- Pushes a spindle's drawbar forward to release the tool, and leads cleaning air into it.
- Datum: inner face of the cylinder's cap, where the piston rests. Distances run forward.
- Cylinder: bore 80; a shoulder at 28 ends the stroke of 12. A 24 bore with two seals runs from 42 to 62.
- Cap: bore 20.05, reaching 26 behind the datum, with a seal. Oil enters through its face at radius 25. A switch at radius 28 senses the piston's back within 1.5.
- Drawbar: its end rests at 64, turns at 14,000 rpm and must then be clear by at least 1.5. It needs up to 11 kN over 10 mm.
- Oil: 40 bar, driving both ways.
- Air: 6 bar from a G1/8 hose fitting at the rear, out at the front.
- Room behind the datum: 60.
- 300 a year.

One turned piece of 42CrMo4 does it all: ram, piston and rear rod. The ground rods run in the seals of cylinder and cap.

The oil pushes on π/4 × (80² − 20²) = 4,712 mm², which gives 18.8 kN at 40 bar against the 11 needed. The rear rod costs some area, but it brings the air in along the axis without a hose in the oil.

At rest the ram ends at 62, so it stands 2 mm clear of the drawbar. The 12 mm stroke closes that gap and pushes 10. If the drawbar jams, the full force on the chamfered tip is 18,800/359 = 52 MPa.

A boss 30 across and 1 high rests on the cap. It keeps the rest of the back face open, so oil from the port acts on it at once, and the switch still sees the metal. The piston head is 15 thick and holds one O-ring. The air bore is 5, widening to 8.8 for the fitting's thread.

CAD program (build123d, mm):

```python
"""Piston. Its axis is Z, and z counts rearward: the brief's datum, the inner face of the cap, is at z = 656, and a distance d forward of it is at z = 656 - d."""

from math import radians, tan
from typing import NamedTuple
from build123d import *

class Holes(NamedTuple):
    """Like holes round the axis, entered from the "front", the "rear" or the "rim"."""
    way: str
    r: float
    z: float
    angles: tuple
    d: float
    depth: float
    thread: tuple = ()  # diameter, pitch, depth
    bore: tuple = ()  # counterbore or spot face: diameter, depth
    aside: float = 0
    lean: float = 0  # away from the axis


class Groove(NamedTuple):
    floor: float
    mouth: float
    z: float
    width: float


G1_8 = (9.73, 0.907)
SLIDE = 0.025
HEAD_END, PISTON_GAP, PISTON_R, PISTON_Z, SPIGOT_Z = 592, 2, 40, 640, 656
RAM_R = 12
ROD_R = 10
ROD_END = 698
PISTON_HOLES = {
    "air port": Holes("rear", 0, ROD_END, (0,), 8.8, 50, (*G1_8, 8.5)),
    "air": Holes("front", 0, HEAD_END + PISTON_GAP, (0,), 5, 56)}
PISTON = ([(RAM_R - SLIDE, HEAD_END + PISTON_GAP, 1), (RAM_R - SLIDE, PISTON_Z), (PISTON_R - 0.05, PISTON_Z, 0.5), (PISTON_R - 0.05, SPIGOT_Z - 1, 0.5),
           (15, SPIGOT_Z - 1), (15, SPIGOT_Z), (ROD_R - SLIDE, SPIGOT_Z), (ROD_R - SLIDE, ROD_END, 1)], [(0, HEAD_END + PISTON_GAP), (0, ROD_END)])
PISTON_SEAL = Groove(PISTON_R - 2.6, PISTON_R, PISTON_Z + 5.5, 4)


def places(holes, sink=0):
    """Each mouth of a pattern, with Z pointing out of the metal."""
    out = {"front": Rot(180, 0, 0), "rear": Rot(0, 0, 0), "rim": Rot(0, 90, 0)}[holes.way]
    return [Rot(0, 0, a) * Pos(holes.r, holes.aside, holes.z) * Rot(0, holes.lean, 0) * out * Pos(0, 0, -sink) for a in holes.angles]


def drill(patterns):
    """Cuts hole patterns in the part that is being built; blind holes end in the drill's point."""
    down = (Align.CENTER, Align.CENTER, Align.MAX)
    for holes in patterns.values():
        with BuildPart(mode=Mode.PRIVATE) as tool:
            Cylinder(holes.d / 2, holes.depth, align=down)
            with Locations((0, 0, -holes.depth)):
                Cone(0, holes.d / 2, holes.d / 2 * tan(radians(31)), align=down)
            for step in filter(None, (holes.thread, holes.bore)):
                Cylinder(step[0] / 2, step[-1], align=down)
        with Locations(*places(holes)):
            add(tool.part, mode=Mode.SUBTRACT)


section = PISTON
grooves = [PISTON_SEAL]
patterns = PISTON_HOLES

points = section[0] + section[1][::-1]
with BuildPart() as part:
    with BuildSketch(Plane.XZ) as half:
        with BuildLine():
            Polyline([p[:2] for p in points], close=True)
        make_face()
        for r, z, size in (p for p in points if len(p) == 3):
            corner = half.vertices().sort_by_distance((r, z))[0]
            chamfer(corner, size) if size > 0 else fillet(corner, -size)
        for g in grooves:
            over = 0.1 if g.mouth > g.floor else -0.1
            with Locations(((g.floor + g.mouth + over) / 2, g.z + g.width / 2)):
                Rectangle(abs(g.mouth + over - g.floor), g.width, mode=Mode.SUBTRACT)
    revolve(axis=Axis.Z)
    drill(patterns or {})

result = part.part
```
